Part of a thermal cycler: the roof of its cooling-air tunnel, which is also the tray under the thermal core. Axes: x from the centre, y from the rear, z from the bench; mm.

- Tunnel walls: 84 apart inside, M3 screws through them at y 18 and 156, z 93.
- Roof underside: z 86.
- Fan: rear face at y 170, top at z 95; no air may pass over it.
- Moulded frame above the rear end: underside at z 107.
- Heat sink: fins 69 wide, 101 long, centred at y 94, hang through the roof. Its wider head starts at z 88. The clamp sets its height, so nothing may hold it up or down.
- Earth screw: M3 into the sink's rear end, x -25, z 80.
- M5 clamp bolts pass at x 0, y 35 and 153.
- Spacers for M3 screws from above: x ±33, y 16.5 (top at z 106) and y 156.5 (top at z 98).
- Reach from below to nuts at x ±16.8, y 14.
- Circuit board over the roof: underside at z 98, x ±41.5, y 20.5 to 174. The flat cable's socket at its rear edge is reached from below.
- Yearly need: 1,500.

The roof has to close the tunnel yet leave the sink floating. It is 1.21 mm DC01 steel, laser cut, bent and zinc plated, so it also carries the earth connection.

The window for the fins is 70 x 102 mm, 0.5 mm clear all round. The sheet's top lies at z 87.2, 0.8 mm under the sink's head, so the clamp can settle the sink without touching it. The earth lug bends down against the sink's end face and has an upright slot, 3.4 x 4.6 mm, so the screw can follow the sink's height.

The rear edge turns up to z 106.8, just under the frame. The front edge turns up to z 95, 0.3 mm from the fan, and shuts the way over it. Four side tabs, 14 mm wide, stand inside the walls and take clinched nuts.

The bolts get 7 mm holes and the clinched spacers 5.4 mm holes. A 46 x 22 mm opening gives a spanner access to the rear nuts.

The part in FreeCAD (millimetres):

```python
"""Skirt."""

import math

import FreeCAD as App
import Part
from FreeCAD import Vector

STEEL = 1.21
REAR_Y = 1.5
RIM_Z = 107
DECK_SCREWS = [(-33, 16.5), (33, 16.5)]
FRAME_SCREWS = [(-33, 156.5), (33, 156.5)]
CORE_Y = 94
SINK = (81, 101)
FINS = 16
FIN_PITCH = 4.5
BOLT_Y = 59
BOLTS = [(0, CORE_Y - BOLT_Y), (0, CORE_Y + BOLT_Y)]
TUNNEL_X = 42
SKIRT_Z = 86
BULKHEAD_Y = 195
STOUT = 5.4
SKIRT_SCREWS = [(18, 93), (156, 93)]
BOND, BOND_Y = (-25, 80), CORE_Y - SINK[1] / 2  # the screw that earths the heat sink
FAN = 70
FAN_T = 25
FAN_Z = 60


def rounded(corners, radii):
    """Face with these right-angled corners, each rounded to its radius."""
    edges, ends = [], []
    for i, (p, r) in enumerate(zip(corners, radii)):
        u = (corners[i - 1] - p).normalize() * r
        v = (corners[(i + 1) % len(corners)] - p).normalize() * r
        ends.append((p + u, p + v))
        if r:
            edges.append(Part.Arc(p + u, p + (u + v) * (1 - math.sqrt(0.5)), p + v).toShape())
    for (_, a), (b, _) in zip(ends, ends[1:] + ends[:1]):
        edges.append(Part.LineSegment(a, b).toShape())
    return Part.Face(Part.Wire(Part.sortEdges(edges)[0]))


def slab(half_x, ys, z0, z1, r=0, x=0):
    corners = [
        Vector(x - half_x, ys[0], z0),
        Vector(x + half_x, ys[0], z0),
        Vector(x + half_x, ys[1], z0),
        Vector(x - half_x, ys[1], z0),
    ]
    return rounded(corners, [r] * 4).extrude(Vector(0, 0, z1 - z0))


def posts(places, d, z0, z1):
    return [Part.makeCylinder(d / 2, z1 - z0, Vector(x, y, z0)) for x, y in places]


def folded(outside, t, r, width):
    """Sheet bent square along the points of its outside, which turn left about the width vector."""
    normals = [width.cross(q - p).normalize() * t for p, q in zip(outside, outside[1:])]
    inside = [p + m + n for p, m, n in zip(outside, [Vector(), *normals], [*normals, Vector()])]
    bends = len(outside) - 2
    radii = [0] + [r + t] * bends + [0, 0] + [r] * bends + [0]
    return rounded(outside + inside[::-1], radii).extrude(width)


def side_tabs(z, reach, ys, screws):
    """Two tabs that lie inside the tunnel's walls, and the reliefs beside them."""
    x = TUNNEL_X - 0.1
    points = [(-x, z + reach), (-x, z), (x, z), (x, z + reach)]
    tabs = folded([Vector(px, ys[1], pz) for px, pz in points], STEEL, STEEL, Vector(0, ys[0] - ys[1], 0))
    for hole_y, hole_z in screws:
        tabs = tabs.cut(Part.makeCylinder(4.2 / 2, 2 * TUNNEL_X, Vector(-TUNNEL_X, hole_y, hole_z), Vector(1, 0, 0)))
    reliefs = [slab(4, (ys[0] - 1.5, ys[1] + 1.5), z - 2, z + 2, x=side * TUNNEL_X) for side in (-1, 1)]
    return tabs, reliefs


fan = BULKHEAD_Y - FAN_T - 0.3  # the front flange shuts the duct against the fan
half = TUNNEL_X - 0.4
points = [(REAR_Y, RIM_Z - 0.2), (REAR_Y, SKIRT_Z), (fan, SKIRT_Z), (fan, FAN_Z + FAN / 2)]
skirt = folded([Vector(-half, y, z) for y, z in points], STEEL, STEEL, Vector(2 * half, 0, 0))
for y, z in SKIRT_SCREWS:
    tabs, reliefs = side_tabs(SKIRT_Z, 11.8, (y - 7, y + 7), [(y, z)])
    skirt = skirt.cut(reliefs).fuse(tabs).removeSplitter()

top = SKIRT_Z + STEEL
core_half_y = (SINK[1] + 1) / 2
skirt = skirt.cut(slab((FINS * FIN_PITCH - 2) / 2, (CORE_Y - core_half_y, CORE_Y + core_half_y), SKIRT_Z, top, 0.5))

skirt = skirt.cut(slab(7.5, (BOND_Y - 4, BOND_Y), SKIRT_Z, top, x=BOND[0]))
points = [(BOND_Y, BOND[1] - 4.5), (BOND_Y, top), (BOND_Y - 5, top)]
bond_tab = folded([Vector(BOND[0] - 6, y, z) for y, z in points], STEEL, STEEL, Vector(12, 0, 0))
skirt = skirt.fuse(bond_tab).removeSplitter()

# the heat sink finds its own height
r = 3.4 / 2
x0, x1 = BOND[0] - r, BOND[0] + r
z0, z1 = BOND[1] - (4.6 / 2 - r), BOND[1] + (4.6 / 2 - r)
slot = Part.Wire([
    Part.LineSegment(Vector(x1, BOND_Y, z0), Vector(x1, BOND_Y, z1)).toShape(),
    Part.Arc(Vector(x1, BOND_Y, z1), Vector(BOND[0], BOND_Y, z1 + r), Vector(x0, BOND_Y, z1)).toShape(),
    Part.LineSegment(Vector(x0, BOND_Y, z1), Vector(x0, BOND_Y, z0)).toShape(),
    Part.Arc(Vector(x0, BOND_Y, z0), Vector(BOND[0], BOND_Y, z0 - r), Vector(x1, BOND_Y, z0)).toShape(),
])
skirt = skirt.cut(Part.Face(slot).extrude(Vector(0, -STEEL, 0)))

skirt = skirt.cut(slab(23, (7.5, 29.5), SKIRT_Z, top, 5))  # to the rear nuts and the flat cable's socket
for places, d in ((BOLTS, 7), (DECK_SCREWS + FRAME_SCREWS, STOUT)):
    skirt = skirt.cut(posts(places, d, SKIRT_Z, top))

result = skirt.removeSplitter()
Part.show(result)
```
